Where the drone's tail booms leave their pylons there is a step from 55 mm down to 45 mm. I'd like a fairing that smooths it, at both ends of both pylons: 240 a year.

Measure z along the boom from the end face of the pylon's collar, away from the pylon. The boom is a plain round tube, 45 mm outside. The collar is 55 mm outside and 52 mm inside, and its bore is free for 55 mm behind the face. A motor mount sits on the boom from z = 280 behind the pylon, and from z = 458 ahead of it. The fairing slides on from the boom's end before that mount is fitted. It sees 25 m/s of air, rain, sun and people who grab the boom to carry the aircraft, but no flight loads pass through it.

With no flight load, the job is a light, smooth skin that stays concentric. Sintered PA12, painted, allows a thin wall with undercuts inside, which a turned piece this long would make awkward.

A spigot 15 mm long and 51.8 mm across enters the collar, so the joint lines up by itself. Outside, the cuff starts flush at 55 mm, has hardly narrowed by half length at 53.8 mm, and ends at 47.4 mm. The length of 260 mm makes the taper gentle and stops 20 mm short of the nearer motor mount, the one behind the pylon.

Inside, only the two ends touch the boom, in bores of 45.2 mm: 19 mm long at the collar and 25 mm at the tip. They are bonded there. Between them the bore is relieved and the wall is about 1 mm, which saves weight and lets the cuff slide along the tube easily. The wall thickens towards the tip's seat, where hands would crack it.

The part in build123d (millimetres):

```python
"""Boom cuff. Fairs the pylon's sleeve into the boom."""

from build123d import *

FIT = 0.2
LEAD_IN = 0.6
BOOM_D = 45
SLEEVE_D = 55
COLLAR_WALL = 1.5
CUFF_L = 260
COLLAR_SPIGOT, CUFF_WALL = 15, 1
SPIGOT_R, BOOM_SEAT_R = SLEEVE_D / 2 - COLLAR_WALL - FIT / 2, (BOOM_D + FIT) / 2

r, spigot = SLEEVE_D / 2, COLLAR_SPIGOT
with BuildPart() as cuff:
    with BuildSketch(Plane.XZ):
        Polygon((BOOM_SEAT_R + LEAD_IN, -spigot), (SPIGOT_R - 0.5, -spigot), (SPIGOT_R, 0.5 - spigot), (SPIGOT_R, 0), (r, 0), (r - 0.6, CUFF_L / 2), (BOOM_SEAT_R + 1.1, CUFF_L),
                (BOOM_SEAT_R, CUFF_L), (BOOM_SEAT_R, CUFF_L - 25), (r - 0.6 - CUFF_WALL, CUFF_L / 2), (r - CUFF_WALL, 4), (BOOM_SEAT_R, 4), (BOOM_SEAT_R, LEAD_IN - spigot), align=None)
    revolve(axis=Axis.Z)

result = cuff.part
```
